The output shaft of a slim servo takes torque from the last pinion and turns the arm. Zero is the top of its lower ball bearing; up is toward the arm.

- Bearing: 2.5 bore, -2.5 to 0.
- Ring magnet below it: 1.5 bore, -4.6 to -2.6, to be bonded on.
- Pinion: 10 teeth, module 0.3, 25 degrees, shift +0.65, tips 3.89, teeth from 4.0 to 8.0, axis 5.75 mm away, ratio 2.8; backlash 0.04, of which 0.006 is off the pinion.
- Wheels 8.32 across turn on the pinion's axis below 4.0; keep the gear 0.2 above them. Their rims come to 1.59 from the shaft's axis, and the shaft must pass them. The case is 9 across up to 8.2.
- Bronze bush: 5.00 bore as fitted, 8.1 to 9.65. It slides on over the arm's end and limits end play to 0.1.
- Arm: 5 mm servo spline, 25 teeth, up to 13.6, with an M2.5 centre screw.

Stall is 1.18 N m, with 310 N at the teeth and up to 166 N on the arm at height 15. We make 3,000 a year.

A separate gear would need a joint for 1.18 N m, so gear, journals and spline are one piece of 16MnCr5, turned from bar. The gear is hobbed and the spline broached. It is case-hardened below the thread, and the journals are ground in one holding so that they run true.

The ratio gives 28 teeth, 8.71 across, which leaves 0.14 to the case. The gear fills 4.2 to 8.0, all the height there is.

The upper journal is 4.97, for 0.03 of play in the bush. The spline measures 4.98 over its tips, so it still passes through. A relief of 4.4, below the spline's 4.5 root, lets the broach run out.

The lower journal is 2.505, a light press. Above it a 3 mm waist forms the shoulder and passes the wheels' rims with 0.09 to spare, so it can't be much thicker. The bearing's load, up to 185 N and 5.45 below the gear, bends it to a nominal 380 MPa, and more in the corner, so its corner has a 0.3 radius. A 1.46 stub takes the magnet and its bond.

The model, in build123d:

```python
"""Output shaft. Z runs up from the bottom face of the case: the top of the lower bearing, the brief's zero, is at z = 20."""

import math
from typing import NamedTuple
from build123d import *

LAST_CENTRES = 5.75
MODULE = 0.3
PRESSURE_ANGLE, ROOT_ROUND = 25, 0.05
PINION_BACKLASH, WHEEL_BACKLASH = 0.006, 0.034  # off each gear's teeth: room for the run-out of hardened, unground gears


class Teeth(NamedTuple):
    count: int
    shift: float
    tip_d: float
    backlash: float = PINION_BACKLASH

    @property
    def root_d(self):
        return MODULE * (self.count - 2.5 + 2 * self.shift)


class Gear(NamedTuple):
    teeth: Teeth
    bore: float
    z: float
    width: float


def involute(angle):
    return math.tan(angle) - angle


def mate(pinion, count, centres, tip_d):
    """The wheel's teeth, with the shift that meshes them with the pinion at that distance."""
    alpha, both = math.radians(PRESSURE_ANGLE), pinion.count + count
    working = math.acos(MODULE * both / 2 * math.cos(alpha) / centres)
    return Teeth(count, (involute(working) - involute(alpha)) * both / 2 / math.tan(alpha) - pinion.shift, tip_d, WHEEL_BACKLASH)


EIGHT = Teeth(8, 0.65, 3.26)
NINE = Teeth(9, 0.65, 3.57)
TEN = Teeth(10, 0.65, 3.89)
LOW_DECK_Z = 19.3
SHIM_T = 0.1
STAND_OUT = 0.1
WHEEL_GAP = 0.2
END_PLAY = 0.1
FACES = (0.5, 0.5, 0.8, 2.1, 3.8)  # widths of the four wheels and the output gear, which lie one above the other
LEVELS = [round(LOW_DECK_Z + SHIM_T + STAND_OUT + sum(FACES[:k]) + k * WHEEL_GAP, 2) for k in range(len(FACES))]
PIN_A_BORE = 1.2
PIN_B_BORE = 1.5
PLAY = 0.03
OUTPUT_GEAR = Gear(mate(TEN, 28, LAST_CENTRES, 8.71), 0, LEVELS[4], FACES[4])
OUTPUT_GEAR_TOP_Z = OUTPUT_GEAR.z + OUTPUT_GEAR.width
PINIONS = {
    1: Gear(EIGHT, PIN_A_BORE, LEVELS[0] - STAND_OUT, LEVELS[2] - LEVELS[0]),
    2: Gear(NINE, PIN_B_BORE, LEVELS[1] - STAND_OUT, LEVELS[3] - LEVELS[1]),
    3: Gear(EIGHT, PIN_A_BORE, LEVELS[2] - STAND_OUT, LEVELS[4] - LEVELS[2]),
    4: Gear(TEN, PIN_B_BORE, LEVELS[3] - STAND_OUT, OUTPUT_GEAR_TOP_Z + STAND_OUT - LEVELS[3]),
}
HIGH_DECK_Z = PINIONS[2].z - SHIM_T
OUTPUT_BORE, BUSH_CLOSURE = 5, 0.02  # the output bush is reamed over by what its bore closes as it is pressed in
OUTPUT_BUSH = (OUTPUT_BORE + BUSH_CLOSURE, 7, 1.55)
LOW_BUSH_Z, HIGH_BUSH_Z = (PINIONS[n].z + PINIONS[n].width + END_PLAY for n in (3, 4))
LOWER_BEARING, MAGNET = (2.5, 8, 2.5), (1.5, 4, 2)
MAGNET_Z = 15.4
JOURNAL_PRESS = 0.005
SPLINE_TEETH, SPLINE_D, SPLINE_ROOT_D, SPLINE_LAND, SPLINE_ANGLE, SPLINE_TOP_Z = 25, 4.98, 4.5, 0.1, 60, 33.6
RELIEF_Z, RELIEF_W, RELIEF_D = HIGH_BUSH_Z + OUTPUT_BUSH[2], 0.4, 4.4  # run-out under the spline
SPLINE_Z = RELIEF_Z + RELIEF_W
WAIST_D, WAIST_R, STUB_PLAY = 3, 0.3, 0.04
STUB_D, LOWER_JOURNAL_D, UPPER_JOURNAL_D = MAGNET[0] - STUB_PLAY, LOWER_BEARING[0] + JOURNAL_PRESS, OUTPUT_BORE - PLAY
STUB_END_Z = MAGNET_Z + MAGNET[2]
HORN_THREAD_D, HORN_THREAD_LEAD, HORN_TAP_DEPTH, HORN_DRILL_DEPTH = 2.5, 0.45, 3.8, 4.8
LEAD_IN = 0.3
HALF_LEAD_IN = 0.15


def level(z):
    return Plane.XY.offset(z)


def tooth_outline(teeth, tip_d=None):
    """Involute teeth with rounded roots about the origin, the first on +X."""
    alpha = math.radians(PRESSURE_ANGLE)
    pitch_r = MODULE * teeth.count / 2
    base_r, root_r, tip_r = pitch_r * math.cos(alpha), teeth.root_d / 2, (tip_d or teeth.tip_d) / 2
    thickness = MODULE * (math.pi / 2 + 2 * teeth.shift * math.tan(alpha)) - teeth.backlash

    def point(r, side):
        half = thickness / (2 * pitch_r) + involute(alpha) - involute(math.acos(min(base_r / r, 1)))
        return Vector(r, 0).rotate(Axis.Z, side * math.degrees(half))

    foot_r, step = root_r + ROOT_ROUND, 360 / teeth.count
    start_r = max(base_r, foot_r)
    radii = [start_r + (tip_r - start_r) * f for f in (0, 0.15, 0.4, 0.7, 1)]
    with BuildLine(mode=Mode.PRIVATE) as tooth:
        for side in (-1, 1):
            Spline([point(r, side) for r in radii])
            if start_r > foot_r:
                Line(point(foot_r, side), point(start_r, side))
        RadiusArc(point(tip_r, -1), point(tip_r, 1), -tip_r)
        ThreePointArc(point(foot_r, 1), Vector(root_r, 0).rotate(Axis.Z, step / 2), point(foot_r, -1).rotate(Axis.Z, step))
    face = Face(Wire([edge.rotate(Axis.Z, k * step) for k in range(teeth.count) for edge in tooth.edges()]))
    return face if face.normal_at().Z > 0 else -face


def spline_corners(grow=0.0):
    """Straight-sided serrations of the servo spline; grow thickens them all round."""
    tip, root, land = SPLINE_D / 2 + grow, SPLINE_ROOT_D / 2 + grow, SPLINE_LAND / 2 + grow / 2
    foot = land + (tip - root) * math.tan(math.radians(SPLINE_ANGLE / 2))
    tooth = [(root, -foot), (tip, -land), (tip, land), (root, foot)]
    return [tuple(Vector(corner).rotate(Axis.Z, k * 360 / SPLINE_TEETH))[:2] for k in range(SPLINE_TEETH) for corner in tooth]


def blind_hole(d, depth, core_d, drill_depth):
    """Tapped or reamed hole with its mouth at z = 0, running down, and the drill's point under it."""
    core_r = core_d / 2
    with BuildPart(mode=Mode.PRIVATE) as hole:
        with BuildSketch(Plane.XZ):
            Polygon((0, 0), (0, -drill_depth - core_r * math.tan(math.radians(20))), (core_r, -drill_depth), (core_r, -depth), (d / 2, -depth), (d / 2, 0), align=None)
        revolve(axis=Axis.Z)
    return hole.part


stub, lower, waist, upper, relief = (size / 2 for size in (STUB_D, LOWER_JOURNAL_D, WAIST_D, UPPER_JOURNAL_D, RELIEF_D))
c, crest = HALF_LEAD_IN, SPLINE_D / 2 + 0.01
with BuildPart() as shaft:
    with BuildSketch(Plane.XZ):  # magnet's stub, lower journal, waist, upper journal and relief
        Polygon((0, MAGNET_Z), (stub - LEAD_IN, MAGNET_Z), (stub, MAGNET_Z + LEAD_IN), (stub, STUB_END_Z), (lower - c, STUB_END_Z), (lower, STUB_END_Z + c),
                (lower, HIGH_DECK_Z), (waist, HIGH_DECK_Z), (waist, OUTPUT_GEAR.z), (upper, OUTPUT_GEAR.z), (upper, RELIEF_Z), (relief, RELIEF_Z), (relief, SPLINE_Z),
                (crest, SPLINE_Z), (crest, SPLINE_TOP_Z - LEAD_IN), (crest - LEAD_IN, SPLINE_TOP_Z), (0, SPLINE_TOP_Z), align=None)
        fillet(vertices().sort_by_distance((waist, OUTPUT_GEAR.z))[0], WAIST_R)
    revolve(axis=Axis.Z)
    with BuildSketch(level(OUTPUT_GEAR.z)):
        add(tooth_outline(OUTPUT_GEAR.teeth))
    extrude(amount=OUTPUT_GEAR.width)
    with BuildSketch(level(SPLINE_Z)):
        Circle(SPLINE_D)
        Polygon(*spline_corners(), align=None, mode=Mode.SUBTRACT)
    extrude(amount=SPLINE_TOP_Z - SPLINE_Z, mode=Mode.SUBTRACT)
    with Locations((0, 0, SPLINE_TOP_Z)):
        add(blind_hole(HORN_THREAD_D, HORN_TAP_DEPTH, HORN_THREAD_D - HORN_THREAD_LEAD, HORN_DRILL_DEPTH), mode=Mode.SUBTRACT)

result = shaft.part
```
